Four nylon case halves, stacked into a two-pole circuit breaker, are held together for life by six of these fasteners.
- Each passes a hole through the whole stack, 2.15 mm wide at its narrowest.
- It bears on a nylon seat at each end; the seats are 33 mm apart.
- Each seat lies at the bottom of a counterbore 3.6 mm across and at least 1.1 mm deep. Nothing may stand out of it, since other devices sit alongside on the rail.
- It is closed with the mechanism already inside, so the closing force must not crush or crack the nylon.
- Arc gas pushes the halves apart during a fault. The joint is never reopened.
- Indoors, −25 to +60 °C.
- The yearly need is 3,000,000.

Closing force decides this part. A solid pin would have to be upset against nylon, while the end of a thin tube rolls outward with little force. I therefore cut the rivet from brass tube, 2 mm outside with a 0.3 mm wall, and roll both ends over in the finished stack.

The tube has at least 0.15 mm of play in its hole, so it drops through all four halves. Each rolled head is 3.2 mm across. That fits the 3.6 mm counterbore and leaves a bearing ring of π/4 × (3.2² − 2.15²) = 4.4 mm² on the nylon. The head is 0.5 mm thick, so in a 1.1 mm counterbore it stays 0.6 mm below the face.

Opening a 2 mm tube to 3.2 mm stretches the rim a great deal. C260 brass is ductile enough for that when soft. The cut tubes are nickel plated before they are set.

CAD program (build123d, mm):

```python
"""Rivet."""

from build123d import *

PLAY = 0.1
PITCH = 17.8
HALF = PITCH / 2
RIVET_D = 2
RIVET_WALL = 0.3
RIVET_HEAD = 3.2
RIVET_RIM = 0.5
RIVET_SEAT = 7.6


def boxes(*spans, radius=0, mode=Mode.ADD):
    for y0, z0, y1, z1 in spans:
        with Locations(((y0 + y1) / 2, (z0 + z1) / 2)):
            size = abs(y1 - y0), abs(z1 - z0)
            RectangleRounded(*size, radius, mode=mode) if radius else Rectangle(*size, mode=mode)


def both_ends(spans):
    return [(s * y0, z0, s * y1, z1) for y0, z0, y1, z1 in spans for s in (-1, 1)]


grip, bore = HALF + RIVET_SEAT, RIVET_D / 2 - RIVET_WALL
with BuildPart() as rivet:
    with BuildSketch():
        boxes((-grip, bore, grip, RIVET_D / 2), *both_ends([(grip, bore, grip + RIVET_RIM, RIVET_HEAD / 2)]))
        fillet([v for v in vertices() if abs(v.X) > grip + PLAY], 0.3)
    revolve(axis=Axis.X)

result = rivet.part
```
